Distances are from the reducer's rear face, along the motor axis.
- Housing of a hollow servomotor that rolls a robot's forearm.
- Reducer: a Ø59.96 spigot, 2 mm long, enters the housing. Four M3 threads on Ø68.5 hold it.
- Stator: Ø60, from 3 to 27 mm, bonded in. Its four leads leave to the rear, past the brake.
- Rotor: its tail runs in a ball bearing, 20 × 32 × 7, from 31 to 38 mm, which must be held both ways along the axis.
- Brake: Ø50, from 39 mm, centred on a Ø36 recess. Four M3 screws on Ø43 come through it.
- The whole passes through a Ø78 bore.
- Torque: 1.6 Nm peak. The stator gives off heat.
- Runs inside a closed arm.
- Quantity: 60 a year.

Stator and bearing must share one axis, or the rotor's air gap is uneven. So the stator bore, the bearing seat and the circlip groove are turned in one chucking, all from the front. 6061 cuts well and leads the stator's heat away.

The Ø60 bore does two jobs: it holds the stator and fits over the reducer's spigot. Outside, Ø77 passes the Ø78 bore. That leaves an 8.5 mm wall, and the four Ø3.4 tie holes run through the middle of it, with 2.5 mm of metal on each side.

The rear wall is 11 mm thick. The bearing goes in from the front against a lip, and a circlip in a Ø33.7 groove keeps it there. A spigot 1.5 mm high centres the brake, and four M3 threads on Ø43 hold it.

The stator leads leave through a Ø7 hole 29 mm from the axis. Its inner edge lies at 25.5 mm, just outside the brake.

The model, in CadQuery:

```python
"""Small motor can."""

import cadquery as cq

SLIP, LEAD = 0.04, 0.5  # off the shaft: pilots; lead-in chamfer
RING_FIT = 0.02  # bearing seats are N7 with a shoulder, as thin rings bear no more
CLEAR = {3: 3.4}
STATOR_AT = 3
CAN, STATOR, STACK = 77, 60, 24
BEARING_D, BEARING_LONG = 32, 7
BRAKE_D, LEAD_HOLE = 50, 7
TIES_PCD, TAILS_PCD, SCREW_COUNT, SCREW_M = 68.5, 43, 4, 3
GROOVE, GROOVE_WIDE = 33.7, 1.3  # grooves to DIN 472

wall = STATOR_AT + STACK + 1
bearing_at = wall + 3
back = bearing_at + BEARING_LONG + 1
leads = (BRAKE_D + LEAD_HOLE) / 2 + 0.5


def can():
    """The motor's housing: stator bore, bearing seat with a shoulder and a circlip groove, and a spigot for the brake."""
    bore_r, can_r, ring_r = STATOR / 2, CAN / 2, BEARING_D / 2
    seat, spigot = ring_r - RING_FIT / 2, ring_r + 2 - SLIP / 2
    profile = [
        (bore_r + LEAD, 0),
        (can_r - LEAD, 0),
        (can_r, LEAD),
        (can_r, back - LEAD),
        (can_r - LEAD, back),
        (spigot, back),
        (spigot, back + 1.5 - LEAD),
        (spigot - LEAD, back + 1.5),
        (ring_r - 2, back + 1.5),
        (ring_r - 2, back - 1),
        (seat, back - 1),
        (seat, bearing_at),
        (GROOVE / 2, bearing_at),
        (GROOVE / 2, bearing_at - GROOVE_WIDE),
        (seat, bearing_at - GROOVE_WIDE),
        (seat, wall + 0.3),
        (seat + 0.3, wall),
        (bore_r - 1.5, wall),
        (bore_r - 1.5, wall - 1),
        (bore_r, wall - 1),
        (bore_r, LEAD),
    ]
    body = cq.Workplane("XZ").polyline(profile).close().revolve(360, (0, 0, 0), (0, 1, 0))

    return (
        body.copyWorkplane(cq.Workplane("XY", origin=(0, 0, back)))
        # tie screws
        .polarArray(TIES_PCD / 2, 45, 360, SCREW_COUNT)
        .hole(CLEAR[SCREW_M], back)
        # tail screws
        .polarArray(TAILS_PCD / 2, 45, 360, SCREW_COUNT)
        .hole(SCREW_M, back - wall)
        # stator leads
        .pushPoints([(-leads, 0)])
        .hole(LEAD_HOLE, back - wall + 3)
    )


result = can()
```
